Under its tail a mobile robot carries two charging contacts that meet a dock. This part holds them on the aluminium floor plate and insulates them from it. The supply is 24 V at 18 A. Positions are from the middle between the contacts, x across and y rearward.
- The contacts are metal pads 30 × 60 × 4 mm, long in y, centred at x ±22. Each has M4 countersunk screws at y ±18.
- At y -18 the current passes up through a metal sleeve 8 mm across, cut to suit, to a cable terminal with a 12 mm washer.
- The floor plate has a cut-out for the terminals, x ±34 and y -31 to +28, and M4 threads at x ±55, y ±18.
- The plate's underside is 50 mm above the floor. The pads' faces must stay at least 30 mm above it.
- Wet shoes and cleaning leave some damp. 100 a year.

Insulation, damp and a screwed joint that carries 18 A decide this part. Acetal insulates and takes up little water, but it creeps under a screw, and a joint clamped through it would slacken and heat. The holes at y -18 are therefore 8.2 mm, so that the metal sleeve passes right through and pad, sleeve and terminal are clamped metal to metal. The other holes are 4.5 mm for plain M4 screws.

The block is 132 × 64 × 12 mm. It covers the whole cut-out, so no pad faces bare floor plate. At 12 mm thick it puts the pads' faces 50 - 12 - 4 = 34 mm above the floor. The fixing screws at x ±55 leave about 14 mm between their heads and the nearest pad.

It is milled from plate in one set-up, since every hole runs straight through, with corners rounded to 6 mm.

The model, in build123d:

```python
"""Contact block.

The origin is on the floor, 262 mm ahead of the middle between the contacts; y runs rearward and z up.
"""

from functools import cache
from build123d import *

FLOOR_Z = 50
RUNNER_X = 55
CONTACT_Y, CONTACT_X, CONTACT_BLOCK_T = 262, 22, 12
CONTACT_SLEEVE_D = 8
UP = (0, 0, 1)
DOWN = (0, 0, -1)
LEFT = (1, 0, 0)
BACK = (0, 1, 0)
ON = (Align.CENTER, Align.CENTER, Align.MIN)
CUT = Mode.SUBTRACT
CLEAR = {3: 3.4, 4: 4.5, 5: 5.5, 6: 6.6, 8: 9}


def spot(x, y, z, way=UP, along=None):
    """A place on a face: z stands out of it, x runs the way of 'along', if given."""
    return Location(Plane((x, y, z), x_dir=along, z_dir=way))


def grid(way, xs, ys, zs, along=None):
    return [spot(x, y, z, way, along) for x in xs for y in ys for z in zs]


def both(size, about=0):
    return (about + size, about - size)


def within(frames, places):
    return [frame * place for frame in frames for place in places]


def sunk(places, depth):
    return [place * Pos(0, 0, -depth) for place in places]


def drill(places, d, depth=16, above=None):
    above = depth if above is None else above
    with Locations(*sunk(places, depth)):
        Cylinder(d / 2, depth + above, align=ON, mode=CUT)


def rounded_rectangle(w, h, r):
    with BuildSketch() as shape:
        RectangleRounded(w, h, r) if r else Rectangle(w, h)
    return shape.sketch


def prism(profile, axis, span, mode=Mode.ADD):
    """Extrudes a profile along an axis; it is drawn in (y, z), (x, z) or (x, y)."""
    plane, way = {"X": (Plane.YZ, LEFT), "Y": (Plane.XZ, BACK), "Z": (Plane.XY, UP)}[axis]
    extrude(Pos(Vector(way) * min(span)) * plane.location * profile, abs(span[1] - span[0]), dir=way, mode=mode)


def block(xs, ys, zs, r=0, axis="Z", mode=Mode.ADD):
    """A block between sizes, with its corners rounded about an axis."""
    us, vs, span = {"X": (ys, zs, xs), "Y": (xs, zs, ys), "Z": (xs, ys, zs)}[axis]
    prism(Pos(sum(us) / 2, sum(vs) / 2) * rounded_rectangle(abs(us[1] - us[0]), abs(vs[1] - vs[0]), r), axis, span, mode)


CONTACT_BLOCK_SCREWS = grid(DOWN, both(RUNNER_X), both(18, CONTACT_Y), [FLOOR_Z - CONTACT_BLOCK_T])
CONTACTS = grid(DOWN, both(CONTACT_X), [CONTACT_Y], [FLOOR_Z - CONTACT_BLOCK_T], LEFT)
CONTACT_HOLES = grid(UP, [0], both(18), [4])


@cache
def make_contact_block():
    with BuildPart() as insulator:
        block(both(66), both(32, CONTACT_Y), (FLOOR_Z - CONTACT_BLOCK_T, FLOOR_Z), 6)
        drill(CONTACT_BLOCK_SCREWS + within(CONTACTS, CONTACT_HOLES), CLEAR[4], 20)
        drill(within(CONTACTS, CONTACT_HOLES[:1]), CONTACT_SLEEVE_D + 0.2, 20)
    return insulator.part


result = make_contact_block()
```
